- Closes the rear window of a robot's elbow and holds the plastic duct through which the torch cable enters.
- Datum: the duct's axis on the machined rear face.
- Window: 82 wide, from 47 below the axis to 43 above.
- Threads: M5 at (±46, ±48). Gasket 0.8 mm when squeezed.
- Duct: M25 × 1.5 stem, 9 mm long, with a 30 mm shoulder inside and a 5 mm lock nut outside. It reaches 132 mm inward to a lip seal on a turning sleeve.
- Spatter and splashes outside; belt drive inside.
- One per robot, 300 robots a year.

This is a lid with one job besides sealing: it must hold a long duct straight, so that the seal at its far end runs true. A flat plate clamped between shoulder and nut does that. I use 3.04 mm DC01, which with the 5 mm nut takes up 8 of the stem's 9 mm.

The centre hole is 25.5 mm, a quarter of a millimetre clear of the thread all round, which limits how far the duct can sit off the axis. The plate is 108 × 112 mm with 8 mm corners. It overlaps the window by 13 mm at the sides and top and 9 mm below, enough for a gasket all round.

Four 5.5 mm holes take the M5 screws. Everything is laser-cut in one go with no threads or folds, then tumbled and powder coated against spatter and rust.

The model, in CadQuery:

```python
"""Elbow rear plate. The origin is on the duct's axis at the plate's inner face, 0.8 mm (the squeezed gasket) outside the machined rear face; z points out of the elbow and y down."""

import cadquery as cq

CLEAR = {3: 3.4, 4: 4.5, 5: 5.5, 6: 6.6, 8: 9, 10: 11, 12: 13.5}

THICK_SHEET = 3.04
ELBOW_PLATE_EDGE = (108, 112, 8)
ELBOW_PLATE_SCREWS = (92, 96)
DUCT_THREAD = (25, 1.5)

width, height, corner = ELBOW_PLATE_EDGE

plate = (
    cq.Workplane("XY")
    .rect(width, height)
    .extrude(THICK_SHEET)
    .edges("|Z")
    .fillet(corner)
    .faces(">Z")
    .workplane(origin=(0, 0, THICK_SHEET))
    .hole(DUCT_THREAD[0] + 2 * 0.25)
    .faces(">Z")
    .workplane(origin=(0, 0, THICK_SHEET))
    .rarray(*ELBOW_PLATE_SCREWS, 2, 2)
    .hole(CLEAR[5])
)

result = plate
```
